One long side of a rover's body holds all its controls. The plate closes that side and supports the roof's edge. Datum: middle of the lower edge, x along toward the rover's rear (to the left as seen from outside), y up, in mm.

- Floor skirt behind it: M4 at x 0, ±120, ±240, y 14.
- End covers, sloping 29 degrees inward from (±278, 30): M4 at (±252.5, 50.2) and (±228.3, 93.9).
- Deck, underside at y 117: M4 threads at x 0, ±183, 13 in from the outer face. The end covers' lips, 23 deep, meet this plate under the deck.
- Charge socket at (131, 68): opening 19 × 12, M2.5 screws 25 apart.
- Snap-in switches: 13 × 19.2 at (89, 68); 22 × 27.5 at (-9, 54) and (-51, 54).
- 40 mm fan at (-106, 56): M3 on a 32 square, no screw heads outside.
- 16 mm grommet holes at (-170, 85) and (172, 79).
- Outdoor use and low mass; 200 a year.

The plate carries little, so light sheet is enough: aluminium 5052, 1.5 mm thick. The laser cuts every opening in one setting, which keeps the controls in line without tools.

One bend along the top makes a ledge 23 mm deep under the deck. It stiffens the long edge and holds three pressed-in M4 nuts. Its ends are cut at 45 degrees, because the end covers' lips come into the same corners.

The switch openings are 0.3 mm over nominal, to leave room for the powder coat. Screw holes for M4 are 4.8 mm, since the folded parts behind them scatter. The fan blows through a row of five slots 4 mm wide, with 2 mm bars between them, cut from the plate itself within a 31 mm circle. Two crossed 3 mm bars would leave more of it open, but each gap would pass an 11 mm ball, and the blades turn about 1 mm behind the plate. With its thickness that puts them 2.5 mm from the outer face, and ISO 13857 asks for 2 mm behind slots of up to 4 mm, so no separate guard is needed. Four 3 mm holes take flush studs for the fan, which leave the outside smooth.

CAD program (build123d, mm):

```python
"""Control side plate, drawn as seen from inside: the outer face lies on z = 0, and the ledge points toward +z."""

from math import cos, radians, sin, tan
from build123d import *

SIDES = (-1, 1)
SKIN = 1.5
CLEAR = {2.5: 2.9, 3: 3.4, 4: 4.8, 5: 5.8}  # M4 and M5 are coarse, for the powder coat and the scatter of the bends
COAT_ROOM = 0.3
CLINCH_HOLE = {3: 4.2, 4: 5.4, 5: 6.4}
BODY_L, BODY_W, FLOOR_Z, TOP_Z = 556, 350, 200, 317
SLOPE, COVER_KNEE, SIDE_KNEE = 29, 30, 25
BODY_H = TOP_Z - FLOOR_Z
LEDGE = 23
SKIRT_SCREW_H = 14
SIDE_SCREW_Y = (-240, -120, 0, 120, 240)
TAB_SCREW_S, TAB_SCREW_DEPTH = (30, 80), 12.5
GROMMET_HOLE = 16
SIDE_GROMMETS = ((-170, 85), (172, 79))
SOCKET_AT, LOGIC_AT, SELECTOR_AT, STOP_AT, FAN_AT = (131, 68), (89, 68), (-9, 54), (-51, 54), (-106, 56)
SOCKET_CUT = (19, 12)
SOCKET_PITCH = 25
SMALL_ROCKER = dict(bezel=(15, 21), cut=(13, 19.2), depth=13, paddle=(10, 15), tab=4.8)  # KCD1
LARGE_ROCKER = dict(bezel=(25, 30), cut=(22, 27.5), depth=20, paddle=(19, 23), tab=6.3)  # KCD4
FAN_PITCH = 32
GRILLE_D = 31
GRILLE_BAR, GRILLE_SLOT, GRILLE_BARS = 2, 4, 6  # wider slots would let a fingertip reach the blades
STUD_D = 3
RAIL_SCREW_Y = (-183, 0, 183)
RAIL_FOOT_X = 162


def polar(r, angle):
    return Vector(r * cos(radians(angle)), r * sin(radians(angle)))


def setback(angle, t):
    """From the outer mould line of a bend to the start of its radius."""
    return 2 * t * tan(radians(angle / 2))


def fold(plane, start, end, angle, t):
    """Adds a bend along start-end, with the flat on its left, toward the plane's +z.
    Gives the flange's outer face: x along the bend, y away from the mould line."""
    a, b = plane.from_local_coords(start), plane.from_local_coords(end)
    along = (a - b).normalized()
    out = plane.z_dir.cross(along)
    with BuildSketch(Plane((a + b) / 2, x_dir=along, z_dir=-out)) as edge:
        Rectangle((a - b).length, t, align=(Align.CENTER, Align.MIN))
    axis = Axis(a + plane.z_dir * 2 * t, along)
    revolve(edge.sketch, axis, angle)
    return Plane((a + b) / 2 + out * setback(angle, t), x_dir=along, z_dir=plane.z_dir.rotate(Axis((0, 0, 0), along), angle))


def flange(plane, start, end, t, height, holes=(), hole=0, mitre=0, angle=90, play=0):
    """Adds a bend and a plain flange, with holes placed from the middle of the mould line."""
    face = fold(plane, start, end, angle, t)
    half, root = (Vector(start) - Vector(end)).length / 2, setback(angle, t)
    with BuildSketch(face) as flat:
        Polygon((-half, root), (half, root), (half - mitre, height), (-half + mitre, height), align=None)
        fillet(flat.vertices().group_by(Axis.Y)[-1], 2)
        if holes:
            with Locations(*holes):
                if play:
                    SlotOverall(hole + play, hole, rotation=90, mode=Mode.SUBTRACT)
                else:
                    Circle(hole / 2, mode=Mode.SUBTRACT)
    extrude(flat.sketch, t, dir=face.z_dir)


def mirrored(half):
    """A whole outline from its right half."""
    return [*half, *[(-x, y) for x, y in reversed(half)]]


TAB_SCREWS = [Vector(BODY_L / 2, COVER_KNEE) + polar(s, 90 + SLOPE) + polar(TAB_SCREW_DEPTH, 180 + SLOPE) for s in TAB_SCREW_S]
controls = True

top = BODY_H - 2 * SKIN
half_top = BODY_L / 2 - (top - SIDE_KNEE) * tan(radians(SLOPE))
with BuildPart() as plate:
    with BuildSketch() as face:
        Polygon(*mirrored([(BODY_L / 2, 0), (BODY_L / 2, SIDE_KNEE), (half_top, top)]), align=None)
        fillet(face.vertices().group_by(Axis.Y)[0], 2)
        with Locations(*[(y, SKIRT_SCREW_H) for y in SIDE_SCREW_Y], *[(s * p.X, p.Y) for p in TAB_SCREWS for s in SIDES]):
            Circle(CLEAR[4] / 2, mode=Mode.SUBTRACT)
        with Locations(*SIDE_GROMMETS):
            Circle(GROMMET_HOLE / 2, mode=Mode.SUBTRACT)
        with Locations(FAN_AT):
            Circle(GRILLE_D / 2, mode=Mode.SUBTRACT)
            with GridLocations(0, GRILLE_SLOT + GRILLE_BAR, 1, GRILLE_BARS):  # the outer two close the circle's edges
                Rectangle(GRILLE_D + 2, GRILLE_BAR)
            with GridLocations(FAN_PITCH, FAN_PITCH, 2, 2):
                Circle(STUD_D / 2, mode=Mode.SUBTRACT)
        if controls:
            for place, rocker in ((LOGIC_AT, SMALL_ROCKER), (SELECTOR_AT, LARGE_ROCKER), (STOP_AT, LARGE_ROCKER)):
                with Locations(place):
                    Rectangle(*[v + COAT_ROOM for v in rocker["cut"]], mode=Mode.SUBTRACT)
            with Locations(SOCKET_AT):
                Rectangle(*SOCKET_CUT, mode=Mode.SUBTRACT)
                with GridLocations(SOCKET_PITCH, 0, 2, 1):
                    Circle(CLEAR[2.5] / 2, mode=Mode.SUBTRACT)
    extrude(amount=SKIN)
    flange(Plane.XY, (half_top, top), (-half_top, top), SKIN, LEDGE, [(y, BODY_W / 2 - RAIL_FOOT_X) for y in RAIL_SCREW_Y], CLINCH_HOLE[4], mitre=LEDGE - 2 * SKIN)

result = plate.part
```
